The drone needs a cover over its batteries, 200 a year, white so that they stay cooler in the sun.

Datum: the middle of the frame's flat top. The two packs fill 130 mm of width, from 102 mm ahead to 88 mm behind, and reach 108 mm up with their straps. The straps run out to 109 mm ahead and, with their buckles, 94 mm behind. The packs are lifted 12 mm and drawn out rearward, with the cover in place. Their plugs sit 112 to 140 mm behind the datum, low down, and are pulled out sideways by hand.

Posts stand along both sides. At 12.5 mm up, their outer faces are 83.8 mm out and lean inward by 3.5°; those at 5 and 48 mm behind the datum have M3 threads there. On the port side an antenna mast's foot begins 87 mm out. Air must pass through, and the cover has to slide on from the front.

For 200 covers a year one forming tool is reasonable, so I vacuum form ABS to a wall of about 1.4 mm and rout the edges and openings. The sheet must start at 5 mm. Seen along the draw, the tool covers about 360 x 172 mm, or 0.062 m², but its skin down to the base is about 0.23 m², 3.7 times as much. So 5 mm leaves about 1.3 mm on average, where 1.4 mm sheet would leave under 0.4 mm. The hot sheet is blown into a bubble before the tool rises, so that it thins more evenly. The shape has to leave the tool. The sides lean in by 3.5°, like the posts, and the sheet is formed nose up, drawing 42° forward of upright, so that the chin under the nose comes free as well.

At its foot the cover is 172 mm wide, 1 mm inside the mast's foot. It is 148 mm high, which leaves room over packs that are lifted out. The tail is fully open for them. Low down, the sides end 88 mm behind the middle and rise in a curve from there, so a hand reaches the plugs.

Air enters through an arch cut in the chin and an open window in each side, and leaves by the tail and the slashes in the sides. The long edges are rounded to 9 mm. Two screws a side hold it. The open tail also lets some spray in, which I accept for quick battery changes.

CAD program (CadQuery, mm):

```python
"""Canopy."""

import math
import cadquery as cq

M3_CLEAR = 3.4
CANOPY_W, CANOPY_WALL, CANOPY_H, CANOPY_TAIL, CANOPY_EDGE = 172, 1.4, 148, 194, 9
CANOPY_DRAFT, CANOPY_DRAW = 3.5, 42  # the sides lean in, to come off a forming tool that draws so far forward of upright
CANOPY_INLET_R, CANOPY_INLET_REACH, CANOPY_INLET_H = 130, 8, 14  # the air inlet is cut from below, and shows as an arch in the sloping chin
CANOPY_BROW, CANOPY_NOSE, CANOPY_CHIN = (-80, CANOPY_H), [(-127, 131), (-150, 106), (-170, 76), (-180, 50), (-174, 24)], (-156, 0)
CANOPY_CHEEK = [(CANOPY_W / 2, -70), (83, -124), (75, -149), (60, -170), (40, -186)]
CANOPY_SCOOP, CANOPY_SCOOP_R = [(CANOPY_TAIL, CANOPY_H - 5), (88, 62), (88, 0)], 65
CANOPY_WINDOW = [(-47, 139), (-84, 72), (-162, 70)]
CANOPY_SLASHES = [[(-139, 48), (-87, 44), (-50, 32), (-114, 34)], [(-54, 42), (-12, 39), (12, 30), (-35, 32)], [(4, 39), (36, 36), (56, 29), (23, 30)]]
POST_SIZE = (10, 10, 25)
POST_Y = (-65, 5, 48)
POST_SIDE_Z = POST_SIZE[2] / 2
CANOPY_LEAN = math.tan(math.radians(CANOPY_DRAFT))


def fair(points, ends, inset, steps=24):
    """Points along a spline through points, moved by inset to its left."""
    curve = cq.Edge.makeSpline([cq.Vector(*p) for p in points], tangents=[cq.Vector(*t) for t in ends])
    moved = []
    for k in range(steps + 1):
        p, t = curve.positionAt(k / steps), curve.tangentAt(k / steps)
        moved.append((p.x - t.y * inset, p.y + t.x * inset))
    return moved


def canopy_body(inset=0.0, past=20):
    """The side profile cut to the plan, with the crease between them rounded; it runs on past the tail and the floor."""
    far = CANOPY_TAIL + past - inset
    nose_ends = ((-1, 0), (0.6, -0.8))
    nose = fair([CANOPY_BROW, *CANOPY_NOSE, CANOPY_CHIN, (CANOPY_CHIN[0] + 16, -20)], nose_ends, inset)
    foot = (nose[-1][0] + nose_ends[1][0] * past, nose[-1][1] + nose_ends[1][1] * past)
    profile = (
        cq.Workplane("YZ")
        .spline(nose, tangents=nose_ends)
        .lineTo(*foot)
        .lineTo(far, foot[1])
        .lineTo(far, CANOPY_H - inset)
        .close()
        .extrude(CANOPY_W, both=True)
    )

    # bounds the port side only
    cheek_ends = ((0, -1), (-0.85, -0.53))
    cheek = fair(CANOPY_CHEEK, cheek_ends, -inset)
    plan_view = (
        cq.Workplane("XY", origin=(CANOPY_LEAN * CANOPY_H, 0, -CANOPY_H))
        .spline(cheek, tangents=cheek_ends)
        .lineTo(10, -200)
        .lineTo(-far, -200)
        .lineTo(-far, far + 10)
        .lineTo(cheek[0][0], far + 10)
        .close()
    )
    side = cq.Solid.extrudeLinear(
        cq.Face.makeFromWires(plan_view.val()),
        cq.Vector(-2 * CANOPY_H * CANOPY_LEAN, 0, 2 * CANOPY_H),
    )

    def is_crease(e):
        start, middle, end = (e.positionAt(t) for t in (0, 0.5, 1))
        return (
            min(abs(p.x) for p in (start, middle, end)) > 20
            and abs(start.y - end.y) > 1
            and abs(middle.z - foot[1]) > 1
        )

    body = profile.intersect(cq.Workplane(obj=side)).intersect(cq.Workplane(obj=side.mirror("YZ")))
    return body.edges().filter(is_crease).fillet(CANOPY_EDGE - inset)


def canopy_rim():
    """What lies beyond the canopy's edge: the floor, the open tail through which the batteries slide, and the air inlet."""
    far = 3 * CANOPY_TAIL
    draw = math.radians(CANOPY_DRAW)
    tail_y, tail_z = CANOPY_SCOOP[0]
    beyond = (
        cq.Workplane("YZ")
        .polyline([
            *CANOPY_SCOOP,
            (-far, 0),
            (-far, -far),
            (far, -far),
            (far, far),
            (tail_y - far * math.sin(draw), tail_z + far * math.cos(draw)),
        ])
        .close()
        .extrude(CANOPY_W, both=True)
        .edges(cq.selectors.NearestToPointSelector((0, *CANOPY_SCOOP[1])))
        .fillet(CANOPY_SCOOP_R)
    )
    front = CANOPY_CHIN[0] - CANOPY_INLET_REACH
    inlet = (
        cq.Workplane("XY", origin=(0, front + CANOPY_INLET_R, -CANOPY_INLET_H))
        .circle(CANOPY_INLET_R)
        .extrude(2 * CANOPY_INLET_H)
        .intersect(
            cq.Workplane("XY", origin=(0, front, 0))
            .box(CANOPY_W, 2 * CANOPY_INLET_REACH, 2 * CANOPY_INLET_H, centered=(True, False, True))
        )
    )
    return beyond.union(inlet)


def canopy_openings():
    """Window, vent slashes and screw holes of a side."""
    openings = (
        cq.Workplane("YZ")
        .pushPoints([(y, POST_SIDE_Z) for y in POST_Y[1:]])
        .circle(M3_CLEAR / 2)
        .extrude(CANOPY_W, both=True)
    )
    for corners in (CANOPY_WINDOW, *CANOPY_SLASHES):
        openings = openings.union(
            cq.Workplane("YZ")
            .polyline(corners)
            .close()
            .extrude(CANOPY_W, both=True)
            .edges("|X")
            .fillet(1.1)
        )
    return openings


outside, room, beyond = canopy_body(), canopy_body(CANOPY_WALL), canopy_rim()
canopy = outside.cut(room).cut(beyond).cut(canopy_openings())

result = canopy
```
